We need the bar that holds the lower half of an electrode arm in place by friction; the link in front of it swings freely.

From the foot pivot:
- At 0: a 4 mm steel bush between foot cheeks 12.6 mm apart. Two friction washers, 12 mm across and 1 mm thick, ride on the bar and are clamped with 230 N.
- At 150 mm: a 3 mm pin between elbow cheeks 23.8 mm apart.
- From 12 to 133 mm the bar folds between the front link's flanges, 17.6 mm apart, with 6 mm free ahead of its line.

Play is at most 0.03 mm at each pivot, because the two bars close to 8.9 mm.

The bar must stop itself at 34.5° behind upright and 45.5° ahead. The foot offers upright walls 10.9 mm in front of the pivot and 13 mm behind, with tops 8 and 5 mm below it. A hand puts 8 N on the elbow end. Yearly need: 3,000.

Only this bar resists the arm's swing, so it takes the whole 8 x 150 = 1,200 N mm in bending. That moment is greatest at the foot and fades toward the elbow, and the depth follows it, from 12 mm to 6 mm. Near the root the stress is about 8 MPa.

It is injection-moulded in glass-filled nylon as an H section 11 mm wide, with a 2 mm web and 3 mm flanges. The mould parts through the web.

An 8.4 mm hub carries the 230 N clamp straight from washer to washer. Seats 0.3 mm deep locate the washers and bring the width over them to 12.4 mm, which enters the foot with 0.1 mm a side.

A tail, whose 3 mm end radius is centred 14 mm below the pivot, meets the foot's walls at both stops. At full hand load it bends with about 18 MPa where it leaves the root.

The elbow knuckle is 23.2 mm wide and so locates the bar sideways. Both bores are reamed, since 0.03 mm over 8.9 mm already tilts the elbow 0.2°.

The part in FreeCAD (millimetres):

```python
"""Rear bar. A tapered H section with a knuckle at each pivot."""

from math import radians, tan

import FreeCAD as App
import Part
from FreeCAD import Vector

LOWER_L = 150
FLANGE = 2.2
ELBOW_HALF = 14
REAR_HALF = 5.5
PIN_D = 3
BUSH_D = 4
REAMED = 0.03
TAIL, BAR_R, BAR_ROOT = 14, 3, 6  # the rear bar is deepest at its root; its tail meets the foot's walls
WASHER_D = 12
WASHER_SEAT = 0.3


def lean(height, angle):
    return height * tan(radians(angle))


def cross_cylinder(x, radius, half):
    """A cylinder along y through (x, 0, 0), out to y = ±half."""
    return Part.makeCylinder(radius, 2 * half, Vector(x, -half, 0), Vector(0, 1, 0))


def drafted(d, bottom, top, draft, direction):
    """A round of diameter d at its bottom, which widens by the draft along the direction."""
    return Part.makeCone(d / 2, d / 2 + lean(top - bottom, draft), top - bottom, direction * bottom, direction)


def holes(*places):
    """Cross holes (x, d)."""
    return [cross_cylinder(x, d / 2, 20) for x, d in places]


def washer_seats(half):
    """In both flanks of a link, round its friction pivot."""
    return [
        drafted(WASHER_D + 0.2, half - WASHER_SEAT, half + 1, 3, Vector(0, side, 0))
        for side in (-1, 1)
    ]


play = REAMED

# side view: the rounded tail, then the taper from the root to the far pivot
y = -REAR_HALF
tail_end = Part.Arc(
    Vector(-TAIL, y, BAR_R), Vector(-TAIL - BAR_R, y, 0), Vector(-TAIL, y, -BAR_R)
).toShape()
outline = Part.makePolygon([
    Vector(-TAIL, y, -BAR_R),
    Vector(0, y, -BAR_R),
    Vector(0, y, -BAR_ROOT),
    Vector(LOWER_L, y, -BAR_R),
    Vector(LOWER_L, y, BAR_R),
    Vector(0, y, BAR_ROOT),
    Vector(0, y, BAR_R),
    Vector(-TAIL, y, BAR_R),
])
profile = Part.Face(Part.Wire([tail_end] + outline.Edges))
bar = profile.extrude(Vector(0, 2 * REAR_HALF, 0))
bar = bar.fuse(cross_cylinder(0, WASHER_D / 2 + 1, REAR_HALF)).removeSplitter()

# the channels of the H section, above and below the web
floor_half = REAR_HALF - 3
mouth_half = floor_half + lean(WASHER_D, 1)
for side in (1, -1):
    x = -1.5 * LOWER_L
    section = Part.makePolygon([
        Vector(x, -floor_half, side),
        Vector(x, floor_half, side),
        Vector(x, mouth_half, side * (1 + WASHER_D)),
        Vector(x, -mouth_half, side * (1 + WASHER_D)),
        Vector(x, -floor_half, side),
    ])
    bar = bar.cut(Part.Face(section).extrude(Vector(3 * LOWER_L, 0, 0)))

# knuckles
bar = bar.multiFuse([
    cross_cylinder(0, BUSH_D / 2 + FLANGE, REAR_HALF),
    cross_cylinder(LOWER_L, 3.6, ELBOW_HALF - FLANGE - 0.2),
]).removeSplitter()

for tool in washer_seats(REAR_HALF) + holes((0, BUSH_D + play), (LOWER_L, PIN_D + play)):
    bar = bar.cut(tool)

result = bar.removeSplitter()
Part.show(result)
```
